- The shaft carries a wing servo's torque from its last gear to the arm, and turns the position sensor.
- Heights count from the lower bearing's top face, upward.
- Lower bearing: bore 2, from −2.5 to 0. Upper bearing: bore 4, from 9.1 to 11.6.
- Gear with hub: from 5.4 to 9.1.
- Sensor: hollow rotor for a 2 mm D-shaft, flat 0.5 from the axis, from −3.6 to −6.35.
- Wheels Ø8.76 turn on an axis 6.0 mm away, between 1.1 and 5.3.
- The case has a Ø6.3 hole that ends at 12.6.
- Arm: 25-tooth spline, 5.9 over the tips, ending at 16.6; M2.5 screw.
- Stall: 0.73 N m, with 73 N from the rod at height 15.1 and up to 82 N in the lower bearing.
- Outdoor air, −10 to 50 °C.
- The shop's finest hob is module 0.3.
- 2,000 a year.

The spline settles the process. With 25 teeth on 5.9 mm, its module is about 0.22, finer than the hob. Metal injection moulding forms spline and flats together, and 2,000 shafts a year can carry the mould. Stainless steel 420 suits outdoor air and can be hardened; the bearing and gear seats are ground afterwards.

The diameters shrink downward from a 5.9 mm collar, so the upper bearing and then the gear slide on from below. The collar stops the bearing. The gear's seat is 3.916 mm with two flats 3.1 mm apart, so torque doesn't depend on the press. Below it the waist is 2.9 mm, which clears the passing wheels by 0.17 mm. The tail is 1.994 mm, with the sensor's flat at its end.

The M2.5 thread is 5 mm deep and reaches the collar's foot. In the 4 mm neck there, stall gives 730 N mm / 10.7 mm³ = 68 MPa in torsion. The waist is stressed more, in bending: 82 N × 6.65 mm / 2.4 mm³ is about 230 MPa.

The model, in CadQuery:

```python
"""Output shaft. Origin: on its axis, level with the lower bearing's top face."""

from math import cos, pi, sin
import cadquery as cq

TOP_H = 10.8
EDGE_BREAK = 0.15
FACE = {1: 0.6, 2: 0.7, 3: 1, 4: 2, 5: 3.4}
WHEEL_GAP = 0.2
HUB_H = 0.1
LEVEL = {n: HUB_H + n * WHEEL_GAP + sum(FACE[k] for k in range(1, n)) for n in FACE}  # each wheel's underside, above the origin
SPLINE_TEETH, SPLINE_D, SPLINE_ROOT, SPLINE_LAND = 25, 5.9, 5.35, 0.08
SPLINE_L, SPLINE_CHAMFER, SPLINE_RISE = 3.7, 0.45, 4
ARM_THREAD, ARM_CORE, ARM_THREAD_L, ARM_CORE_L, ARM_SINK = 2.5, 2.05, 5, 6, 2.9
UPPER_BEARING, LOWER_BEARING = (4, 9, 2.5), (2, 7, 2.5)  # bore, outside, width
BEARING_FIT, BEARING_GAP = 0.006, 0.3
UPPER_JOURNAL_D = UPPER_BEARING[0] + BEARING_FIT
TAIL_D = LOWER_BEARING[0] - BEARING_FIT
GEAR_SEAT_D = 3.9
GEAR_SEAT_FLATS = 3.1
GEAR_PRESS = 0.016
WAIST_D, TAIL_END, TAIL_FLAT, TAIL_FLAT_L = 2.9, -6, 0.5, 2.8  # the tail's flat, from its axis, turns the potentiometer
UPPER_BEARING_H = LEVEL[5] + FACE[5] + BEARING_GAP
COLLAR_FOOT = UPPER_BEARING_H + UPPER_BEARING[2]
DECK_SINK = 1.8  # with TOP_H, the height at which the case's hole ends
SPLINE_TOP = DECK_SINK + TOP_H + SPLINE_RISE
SPLINE_FOOT = SPLINE_TOP - SPLINE_L
LEAD_IN = 0.3


def polar(radius, angle):
    return radius * cos(angle), radius * sin(angle)


def spline_corners():
    """The outline of the spline: V-teeth with a small land at tip and root."""
    step = 2 * pi / SPLINE_TEETH
    return [polar(size / 2, (k + at) * step + way * SPLINE_LAND / size) for k in range(SPLINE_TEETH) for size, at in ((SPLINE_D, 0), (SPLINE_ROOT, 0.5)) for way in (-1, 1)]


def turned(*corners):
    """A half section through (diameter, height) corners, revolved about Z."""
    return cq.Workplane("XZ").polyline([(d / 2, z) for d, z in corners]).close().revolve(360, (0, 0, 0), (0, 1, 0))


small, large, seat = TAIL_D, UPPER_JOURNAL_D, GEAR_SEAT_D + GEAR_PRESS

# Spline, with a lead-in for the arm
shaft = (
    cq.Workplane("XY", origin=(0, 0, SPLINE_FOOT))
    .polyline(spline_corners())
    .close()
    .extrude(SPLINE_L)
    .cut(turned((SPLINE_D - 2 * SPLINE_CHAMFER, SPLINE_TOP), (SPLINE_D + 1, SPLINE_TOP), (SPLINE_D + 1, SPLINE_TOP - SPLINE_CHAMFER - 0.5)))
)

# Collar, and below it the journals and the gear seat
shaft = shaft.union(turned(
    (0, TAIL_END), (small - 2 * LEAD_IN, TAIL_END), (small, TAIL_END + LEAD_IN), (small, 0), (WAIST_D, 0), (WAIST_D, LEVEL[5]),
    (seat - 2 * LEAD_IN, LEVEL[5]), (seat, LEVEL[5] + LEAD_IN), (seat, UPPER_BEARING_H), (large, UPPER_BEARING_H + EDGE_BREAK), (large, COLLAR_FOOT),
    (SPLINE_D, COLLAR_FOOT), (SPLINE_D, SPLINE_FOOT), (0, SPLINE_FOOT)))

# Two flats drive it, and a third turns the potentiometer
seat_flats = (
    cq.Workplane("XY", origin=(0, 0, LEVEL[5]))
    .pushPoints([(0, side * (GEAR_SEAT_FLATS + 1) / 2) for side in (-1, 1)])
    .rect(large, 1)
    .extrude(UPPER_BEARING_H - LEVEL[5])
)
tail_flat = (
    cq.Workplane("XY", origin=(TAIL_FLAT + small / 2, 0, TAIL_END))
    .rect(small, large)
    .extrude(TAIL_FLAT_L)
)
shaft = shaft.cut(seat_flats).cut(tail_flat)

# Thread for the arm's screw
shaft = (
    shaft.faces(">Z").workplane(origin=(0, 0, SPLINE_TOP))
    .cskHole(ARM_THREAD, ARM_SINK, 90, depth=ARM_THREAD_L)
    .faces(">Z").workplane(origin=(0, 0, SPLINE_TOP))
    .hole(ARM_CORE, ARM_CORE_L)
)

result = shaft
```
